- Clamps a meat grinder's removable barrel sideways in its socket, and is turned by a hand lever.
- Datum: the flat seat in the barrel's side, 11.5 mm across and sunk 3 mm; distances run outward.
- It runs in a fixed bronze insert, M16 × 2, from 5 to 23 mm.
- It passes a 17 mm hole from 23 to 51 mm.
- The lever has a blind bore 18 mm across, from 54 to 85 mm, and must never slip on the spindle.
- Hand load: 100 N at 84 mm, so 8.4 N m.
- To let the barrel out, the tip must draw back 3 mm. The whole spindle also screws out.
- Washed down, with meat juice about. 3,000 a year.

With 8.4 N m on an M16 thread the clamp is roughly 8,400 / (0.2 × 16) = 2.6 kN. The spindle is turned from 303 stainless bar, which cuts freely and resists juice. Running in bronze, it is not prone to the galling of stainless on stainless.

The tip is 10 mm across, so it stays clear of the seat's sides and presses only on the flat. Its end face is 8 mm inside the chamfer and carries about 52 MPa, which a stainless barrel stands. The tip is also smaller than the thread's core, so bruising there cannot stop the spindle from screwing out.

The thread is full from 7 to 27 mm. Locked, it fills 16 mm of the insert, or eight turns, and 1.5 turns back free the barrel. A 13 mm relief ends the thread; the shear there is only 20 MPa. Behind it a plain 16 mm shank passes the 17 mm hole. The outer 31 mm has a straight knurl, 18.2 mm over its crests, to press into the lever. It bites 0.1 mm a side into the 18 mm bore. A knurl of 18.03 mm would bite only 0.015 mm a side, which the tolerances of knurl and bore can use up, so the lever might slip.

CAD program (OpenSCAD, mm):

```openscad
// Lock spindle. Its outer end is knurled into the lever.
//
// z runs outward from the barrel's axis, so the seat, from which the brief measures, is at z = 41.

$fn = 96;

SEAT_R = 41;
TIP_D = 10;
LOCK_PAD = 64;
LOCK_THREAD = 16;
LEVER_FOOT = 95;
SPINDLE_END = 126;
KNURL_D = 18;  // nominal, as the lever's bore
PRESS = 0.2;  // the straight knurl's crests stand 0.1 a side over the bore; it is drawn plain, at its crests

SPINDLE_RELIEF = LOCK_PAD + 4;
SPINDLE = [
    [TIP_D - 2, SEAT_R], [TIP_D, SEAT_R + 1], [TIP_D, SEAT_R + 5],
    [12.5, SEAT_R + 5], [LOCK_THREAD, SEAT_R + 7], [LOCK_THREAD, SPINDLE_RELIEF],
    [13, SPINDLE_RELIEF], [13, SPINDLE_RELIEF + 4], [LOCK_THREAD, SPINDLE_RELIEF + 4],
    [LOCK_THREAD, LEVER_FOOT], [KNURL_D + PRESS, LEVER_FOOT],
    [KNURL_D + PRESS, SPINDLE_END - 1], [KNURL_D - 2, SPINDLE_END]
];

// The outline, as [diameter, z], revolved about the z axis
outline = [[0, SEAT_R], each SPINDLE, [0, SPINDLE_END]];

rotate_extrude()
    polygon([for (p = outline) [p[0] / 2, p[1]]]);
```
